A drone's elevator is built in three lengths; this is the driven one. Measure s along the span from the tailplane's middle, and the rest from the hinge line.

- Section: a nose of 10 mm radius about the hinge, then flats to a trailing edge 83 aft and 2 thick.
- The outer lengths begin at s ±160.1. They are hollow, with 1 mm walls.
- Ribs at s ±97, 3 thick, reach in from the front with tongues 12 high that end 6 behind the hinge. They hold bushes 4 long.
- The hinge rod is 4 mm in diameter and must turn with the elevator.
- The pushrod's ball, 6 wide, is centred at s 28, 30 below the hinge, and takes an M3 screw.
- Travel ±25 degrees; the servo gives up to 8 N m on an equal arm.
- It should be light, since it lies far aft.

Mass this far aft costs balance, so the piece is a hollow shell with 1 mm walls, of about 92 g. Only the horn's block is solid over the whole chord. The ribs' blocks, 10 mm of span each, stop 10 mm behind the hinge, with the 1 mm shell running on; that leaves 3 mm of wall behind their slots. The last 12 mm at each end, spigot included, are hollowed to 2.15 mm under the surface, which gives the spigots 1 mm walls too. With solid ends and full blocks at the ribs the piece would weigh about 26 g more, and half of its 117 g or so would be solid. A hollow with a horn on it can be sintered in PA12 in one go; the powder comes out at the open ends, and a 6 mm channel 20 mm behind the hinge joins the hollows through the horn's block.

The pushrod's force is 8 N m / 30 mm = 267 N in mid-travel, and 8 N m / (30 mm x cos 25°) = 294 N at the ends of the travel. It enters through a horn 5 mm thick, which grows out of a solid block from s 7 to 28. The same block takes a set screw that locks the hinge rod, so the rod turns in the ribs' bushes and does not wear the nylon. Horn and set screw both use metal inserts.

At each rib a slot 5 mm wide clears the bush by 0.5 mm a side and ends 1 mm behind the tongue. Spigots 10 mm long, set 1.15 mm under the surface, enter the outer lengths and leave 0.15 mm for glue.

The model, in build123d:

```python
"""Elevator middle. In three lengths for the printer's room, joined by spigots.
x points aft from the tailplane's leading edge, with the hinge at x 272, y 0; y points down, and z is s."""

import math
from build123d import *

HINGE_PLAY = 0.35
HINGE_LOCK = (15, 9.5)
WING_Z = 586
BOOM_H = 86
BOOM_Z = WING_Z - BOOM_H / 2
TAIL_CHORD = 355
TAIL_HINGE = 272
TAIL_Z = 944
FIN_X = 634
FIN_CANT = 16.3
ELBOW_R = 24
FIN_CORNER = (TAIL_Z - BOOM_Z) / math.cos(math.radians(FIN_CANT))
ELBOW_L = ELBOW_R * math.tan(math.radians(90 - FIN_CANT) / 2)
TAIL_HALF = FIN_X - FIN_CORNER * math.sin(math.radians(FIN_CANT)) - ELBOW_L
TAIL_END = 12
ELEVATOR_GAP = 1.5  # at each end, for it grows more than the tailplane does
TAIL_RIBS = (97, 291)
ELEVATOR_SPLIT = 160
HINGE_D = 4
ARM = 30
Y = Vector(0, 1, 0)
Z = Vector(0, 0, 1)


def at(origin, z=Z, x=None):
    return Location(Plane(Vector(origin), x_dir=x, z_dir=Vector(z)))


def box(x0, x1, y0, y1, z0, z1):
    return Solid.make_box(x1 - x0, y1 - y0, z1 - z0, Plane((x0, y0, z0)))


def rod(d, a, b):
    a, b = Vector(a), Vector(b)
    return Solid.make_cylinder(d / 2, (b - a).length, Plane(a, z_dir=b - a))


def cut(*shapes):
    add(list(shapes), mode=Mode.SUBTRACT)


def tail_height(t):
    return TAIL_CHORD * t * (1 - t * t) * (0.165 - 0.05 * t * t) + t * t


TAIL_NOSE_R = tail_height(math.sqrt(TAIL_HINGE / TAIL_CHORD))
ELEVATOR_LINK = at((TAIL_HINGE, 0, 28), -Y, -Z)


def flap_wire(plane, r, aft, top, bottom, inset=0):
    """A control surface's section: a nose of radius r about the hinge, and flats to the trailing edge's corners."""
    turns = [math.atan2(v, aft) + way * math.acos(r / math.hypot(aft, v)) for v, way in ((top, 1), (bottom, -1))]
    r -= inset
    height = lambda a, u: (r - u * math.cos(a)) / math.sin(a)
    while height(turns[0], aft) - height(turns[1], aft) < 1.5:
        aft -= 2
    a, b = (plane.from_local_coords((r * math.cos(t), r * math.sin(t))) for t in turns)
    c, d = (plane.from_local_coords((aft, height(t, aft))) for t in turns)
    return Wire([Edge.make_three_point_arc(b, plane.from_local_coords((-r, 0)), a), Edge.make_line(a, c), Edge.make_line(c, d), Edge.make_line(d, b)])


def tail_flap_body(s0, s1, inset=0, sweep=0):
    return Solid.make_loft([flap_wire(Plane((TAIL_HINGE + s * sweep, 0, s)), TAIL_NOSE_R, TAIL_CHORD - TAIL_HINGE, 1, -1, inset) for s in (s0, s1)], True)


def add_horn(link, root):
    """The horn under a control surface, with the seats for its M3 insert and for that of the set screw which locks the hinge rod."""
    with BuildPart() as horn:
        with BuildSketch(Plane.YZ.offset(4)):
            Polygon((3.5, -root + 2), (-4.5, -ARM + 2), (4.5, -ARM - 3), (30, -root * 0.55), align=None)
            with Locations((0, -ARM)):
                Circle(5.5)
        extrude(amount=5)
        add(rod(7.6, (3, 0, -ARM), (5, 0, -ARM)))
        cut(rod(4, (2, 0, -ARM), (10, 0, -ARM)))
    add(link * horn.part)
    along, off = HINGE_LOCK
    cut(*(link * rod(d, (along, 0, -top), (along, 0, -ARM)) for d, top in ((3.4, 0), (4, off - 4), (5.5, off))))


middle = True

end, horn = TAIL_HALF - TAIL_END - ELEVATOR_GAP, ELEVATOR_LINK.position.Z
with BuildPart() as flap:
    if middle:
        tongues = (-TAIL_RIBS[0], TAIL_RIBS[0])
        add(tail_flap_body(-ELEVATOR_SPLIT, ELEVATOR_SPLIT))
        add(tail_flap_body(-ELEVATOR_SPLIT - 10, ELEVATOR_SPLIT + 10, 1.15))
        rooms = [(-ELEVATOR_SPLIT + 2, horn - 21), (horn, ELEVATOR_SPLIT - 2)]
    else:
        tongues = (TAIL_RIBS[1],)
        add(tail_flap_body(ELEVATOR_SPLIT + 0.1, end))
        rooms = [(ELEVATOR_SPLIT - 1, tongues[0] - 5), (tongues[0] + 5, end - 3)]
    with BuildPart(mode=Mode.SUBTRACT):  # the ribs' blocks stop 10 behind the hinge
        add([tail_flap_body(*span, 1) for span in rooms])
        cut(*(box(TAIL_HINGE - 20, TAIL_HINGE + 10, -20, 20, s - 5, s + 5) for s in tongues))
    if middle:  # the spigots are open shells
        cut(*(tail_flap_body(*span, 2.15) for span in ((-ELEVATOR_SPLIT - 11, -ELEVATOR_SPLIT + 3), (ELEVATOR_SPLIT - 3, ELEVATOR_SPLIT + 11))))
    cut(*(rod(d, (TAIL_HINGE + u, 0, -500), (TAIL_HINGE + u, 0, 500)) for u, d in ((0, HINGE_D + HINGE_PLAY), (20, 6))))
    cut(*(box(TAIL_HINGE - 20, TAIL_HINGE + 7, -20, 20, s - 2.5, s + 2.5) for s in tongues))
    if middle:
        add_horn(ELEVATOR_LINK, 9.5)

result = flap.part
```
